- Floor of a small camera quadcopter: it joins four arms, nose, tail and a radio bay.
- Datum: craft centre, x right, y forward, mm.
- Arms lie on top; their M3 screws pass at (±18.5, ±28.5) and (±10.2, ±36.5).
- M3 posts, 5 mm across, stand at (±16.4, 72) and (±10.2, -91).
- Two upright cheeks have tabs 2.5 mm thick and 6 mm long, centred at (±11.25, 77).
- A 2 mm key must reach screw heads above at (±15.25, ±15.25).
- Boards with M2 screws may use a 20 mm square at the centre.
- A video transmitter centres on (0, -62): 30.5 mm square for M3, 25 or 20 mm for M2.
- Each arm's root can press down with 120 N near (0, ±29), both arms of an end at once.
- Live boards above, rough landings below, dry weather; keep it light.
- 5,000 a year.

The plate ties many holes together in one plane and lies under live boards. A routed sheet of carbon laminate suits that: it is light and stiff. It conducts, so the boards stand clear of it. The product's parts list enters it as "phenolic laminate", but real phenolic must not be used.

It is 2.5 mm thick, 182 mm long and about 51 mm across the arm screws. Between those it narrows to 33 mm, and it widens again only where the transmitter and posts need material. Windows take out mass between the holes. The zone under the arm roots, from y = ±25 to ±39, stays solid. As a beam between the screws at x = ±18.5, under both roots of an end, it sees 2 × 120 × 37 / 4 / 14.6 mm³ = 152 MPa, against roughly 600 MPa of strength.

Screw holes are 3.2 mm for M3 and 2.2 mm for M2. The holes at (±15.25, ±15.25) also let the 2 mm key through.

The tab slots are 2.7 × 6.2 mm, which leaves 0.1 mm of play a side. Round reliefs in their corners let the square tabs seat. Window corners have radii of at least 0.8 mm, so a 1.5 mm cutter can follow them.

The model, in FreeCAD:

```python
"""Lower plate."""

import math

import FreeCAD as App
import Part
from FreeCAD import Vector

PLATE_T = 2.5
M3_HOLE, M2_HOLE = 3.2, 2.2
NOSE_POST, TAIL_POST = (16.4, 72), (10.2, -91)
INNER_BOLT, OUTER_BOLT = (10.2, 36.5), (18.5, 28.5)
STACK, SMALL_STACK, MID_STACK = 30.5, 20, 25  # FPV board patterns: M3, M2 and M2
VTX_Y = -62
TAB_FIT = 0.1
RELIEF_R = 0.8  # cutter relief in the corners of slots
WAIST = [(18.6, 42.4, 1.5), (25.8, 33.4, 1), (18.6, 16.6, 3), (18.6, 11.6, 1.5), (16.4, 9, 1.5)]  # one corner of the arm clamp
STACK_WINDOW = [(5.2, 24.6, 1.2), (3.3, 22.6, 1.2), (2, 12, 1.2), (5.6, 8.8, 1.2), (10.8, 20.8, 1.2)]
LOWER_NOSE = [(0, 88.2, 10), (13, 85, 2), (19.8, 76, 2), (19.8, 69.3, 1), (15.6, 64.6, 1.5), (15.6, 45.5, 1.5)]
LOWER_TAIL = [(18.6, -48, 1.5), (14.5, -52, 1.5), (12.6, -70, 1.5), (18.8, -76.2, 1.5), (17.2, -81.3, 2), (14.2, -85, 1.5), (13.4, -94.1, 2),
              (7.2, -94.1, 1), (5.6, -91.2, 1.5), (0, -89.8, 8)]
LOWER_NOSE_WINDOW = [(2.2, 81, 0.8), (6.2, 79, 1), (8.6, 71.4, 0.8), (1.9, 72.4, 0.8)]
LOWER_WINDOWS = [[(2.2, 68.4, 0.8), (11.4, 62, 0.8), (11.4, 52, 0.8), (2.2, 58.6, 0.8)],
                 [(2, 54.2, 0.8), (10.6, 48, 0.8), (10.6, 44, 0.8), (2, 41, 0.8)],
                 [(1.3, -39.8, 1), (7.2, -42.6, 1), (7.5, -57.6, 1), (1.3, -55, 1)],
                 [(1.7, -57.6, 0.8), (6.2, -59.5, 0.8), (5.2, -66.2, 1), (3.2, -68, 1), (1.7, -66.6, 1)]]
LOWER_TAIL_WINDOW = [(0, -68.8, 1.5), (5.5, -72.6, 1.5), (5.5, -82.6, 1.5), (0, -85.6, 1.5)]
LOWER_MID_SLOT = (12, 6)
CHEEK_GAP = 20
LOWER_TAB = (74, 80)
SIDES = (1, -1)


def joined(arcs):
    """A face from arcs (start, middle, end), joined by straight lines."""
    edges = []
    for i, arc in enumerate(arcs):
        edges.append(Part.Arc(*arc).toShape())
        edges.append(Part.LineSegment(arc[2], arcs[(i + 1) % len(arcs)][0]).toShape())
    return Part.Face(Part.Wire(edges))


def rounded(corners):
    """A face from corners (x, y, radius)."""
    points = [Vector(x, y, 0) for x, y, r in corners]
    arcs = []
    for i, (x, y, r) in enumerate(corners):
        p = points[i]
        back = (points[i - 1] - p).normalize()
        ahead = (points[(i + 1) % len(points)] - p).normalize()
        half_angle = back.getAngle(ahead) / 2
        inward = (back + ahead).normalize()
        setback = r / math.tan(half_angle)
        arcs.append((p + back * setback, p + inward * (r / math.sin(half_angle) - r), p + ahead * setback))
    return joined(arcs)


def flipped(corners, sx=1, sy=1):
    return [(sx * x, sy * y, r) for x, y, r in corners]


def whole(half):
    """The outline whose right half is given."""
    return rounded([c for c in half if c[0] or c[2]] + flipped([c for c in half[::-1] if c[0]], sx=-1))


def both(corners):
    return [rounded(flipped(corners, sx)) for sx in SIDES]


def pair(x, y):
    return [(sx * x, y) for sx in SIDES]


def four(x, y):
    return pair(x, y) + pair(x, -y)


def square(pitch, y=0):
    return [(px, py + y) for px, py in four(pitch / 2, pitch / 2)]


def tab_slots(tab):
    """The two slots for a tab of the cheeks, with cutter reliefs."""
    w, length, inset = PLATE_T + 2 * TAB_FIT, tab[1] - tab[0] + 2 * TAB_FIT, 2 * RELIEF_R * 0.65
    cx, cy = (w - inset) / 2, (length - inset) / 2  # centre of a relief
    reach = math.sqrt(RELIEF_R**2 - (inset / 2)**2)
    diagonal = RELIEF_R / math.sqrt(2)
    slots = []
    for x, y in pair((CHEEK_GAP + PLATE_T) / 2, sum(tab) / 2):
        arcs = []
        for sx, sy in ((1, 1), (-1, 1), (-1, -1), (1, -1)):
            arc = [Vector(x + sx * px, y + sy * py, 0) for px, py in
                   ((w / 2, cy - reach), (cx + diagonal, cy + diagonal), (cx - reach, length / 2))]
            arcs.append(arc if sx == sy else arc[::-1])
        slots.append(joined(arcs))
    return slots


def mid_slot(length, width):
    """A slot along y, centred on the origin."""
    r, end = width / 2, length / 2
    return joined([(Vector(s * r, s * (end - r), 0), Vector(0, s * end, 0), Vector(-s * r, s * (end - r), 0))
                   for s in SIDES])


def holes(diameter, places):
    return [Part.makeCylinder(diameter / 2, PLATE_T + 2, Vector(x, y, -1)) for x, y in places]


TOP_SCREWS = pair(*NOSE_POST) + pair(*INNER_BOLT) + pair(OUTER_BOLT[0], -OUTER_BOLT[1]) + pair(*TAIL_POST)
MID_POSTS, END_POSTS = TOP_SCREWS[2:6], TOP_SCREWS[:2] + TOP_SCREWS[6:]
PRESS_NUTS = pair(*OUTER_BOLT) + pair(INNER_BOLT[0], -INNER_BOLT[1])

up = Vector(0, 0, PLATE_T)
plate = whole(LOWER_NOSE + WAIST + flipped(WAIST[::-1], sy=-1) + LOWER_TAIL).extrude(up)

windows = []
for window in (LOWER_NOSE_WINDOW, *LOWER_WINDOWS, STACK_WINDOW, flipped(STACK_WINDOW, sy=-1)):
    windows += both(window)
windows += [whole(LOWER_TAIL_WINDOW), *tab_slots(LOWER_TAB)]
windows.append(mid_slot(*LOWER_MID_SLOT))
plate = plate.cut([window.extrude(up) for window in windows])

plate = plate.cut(holes(M3_HOLE, END_POSTS + MID_POSTS + PRESS_NUTS + square(STACK) + square(STACK, VTX_Y)))
plate = plate.cut(holes(M2_HOLE, square(SMALL_STACK) + square(SMALL_STACK, VTX_Y) + square(MID_STACK, VTX_Y)))

result = plate
Part.show(result)
```
